- Holds a small camera in its housing, guards its front, and on one of the two cameras also clamps a window.
- Datum: the housing's front face; depths run inward.
- Housing: M30 × 1 thread, 8 mm deep.
- Camera: its 28.6 mm collar has its front at 8 mm depth and must be pressed inward onto a rubber washer.
- Camera A: glass 26 × 2 mm, front at 5.2 mm, on a rubber washer against the camera's face. Lens opening 6.4 mm, at 9.9 mm.
- Camera B: no glass. Its lens head is 26 mm across and its shoulder reaches 5.3 mm; lens opening 16 mm, from which the lens bulges to 4 mm.
- Free view: 35 degrees to every side of the axis.
- The housing's top edge is 20 mm above the axis. Its front face ends 16.5 mm below the axis, where a 12 mm deep recess for the lamps begins.
- Hose spray and knocks. 80 a year, one design for both cameras.

One turned ring can do all three jobs. It is made on the bar from 6061 and anodised.

The thread is 6 mm long, with a relief behind the flange so that it screws home. The ring's rear end, at 8 mm depth, presses the camera's collar onto its washer. A 26.1 mm recess inside takes either the glass or camera B's lens head. Its floor is at 5.2 mm, where it bears on the glass and leaves the lens head 0.1 mm free.

In front the opening starts at 20 mm and flares to 33 mm. The tightest case is camera B: from the edge of its 16 mm lens to the rim, the view is free to about 39 degrees.

The flange is 36 mm across, inside the housing's top edge. At the bottom it overhangs the lamps' recess by 1.5 mm, where nothing is in its way. It stands 5 mm proud, so a flat obstacle meets metal before glass.

A smooth, round ring would leave only fingers to screw it home against the rubber, and they can't be trusted to. So its front rim has two slots opposite each other, 3 mm wide and 2 mm deep, for a flat key laid across the opening. The key stays 7 mm in front of camera B's lens. The slots are milled before the ring is anodised.

CAD program (build123d, mm):

```python
"""Lens hood. z = 0 is the housing's front face and z points out of it, so depths are negative."""

import math
from collections import namedtuple
from build123d import *

Via = namedtuple("Via", "u v")  # a point that an arc passes through


def outline(points, plane=Plane.XY):
    """A face through corners (u, v); a third number rounds the corner, or chamfers it if negative."""
    run = []
    for k, p in enumerate(points):
        here = Vector(*p[:2])
        if len(p) == 2:
            run.append((here, isinstance(p, Via)))
            continue
        a, b = ((Vector(*q[:2]) - here).normalized() for q in (points[k - 1], points[(k + 1) % len(points)]))
        half = math.radians(a.get_angle(b)) / 2
        back = -p[2] if p[2] < 0 else p[2] / math.tan(half)
        crown = [(here + (a + b).normalized() * (p[2] / math.sin(half) - p[2]), True)] if p[2] > 0 else []
        run += [(here + a * back, False), *crown, (here + b * back, False)]
    edges = []
    for (a, on_arc), (b, via), (c, _) in zip(run, run[1:] + run[:1], run[2:] + run[:2]):
        if not on_arc and (b - a).length > 1e-6:
            edges.append(Edge.make_three_point_arc(a, b, c) if via else Edge.make_line(a, b))
    face = Face(Wire(edges))
    return plane * (face if face.normal_at().Z > 0 else -face)


def section(points):
    """Half the section of a turned piece, as (radius, height)."""
    return outline(points, Plane.XZ)


WINDOW_Z = -7.2
LENS_HOOD = [(13.05, -8), (15, -8, -0.7), (15, -2), (14.2, -2), (14.2, 0), (18, 0), (18, 5, -0.5), (16.5, 5), (10, -3), (10, WINDOW_Z + 2), (13.05, WINDOW_Z + 2)]
SLOT_W, SLOT_DEPTH = 3, 2  # in the front rim, for a flat key
profile = LENS_HOOD

with BuildPart() as part:
    revolve(section(profile), Axis.Z)
    with Locations((0, 0, 5)):  # the front rim
        Box(SLOT_W, 40, 2 * SLOT_DEPTH, mode=Mode.SUBTRACT)  # one cut across the opening makes both slots

result = part.part
```
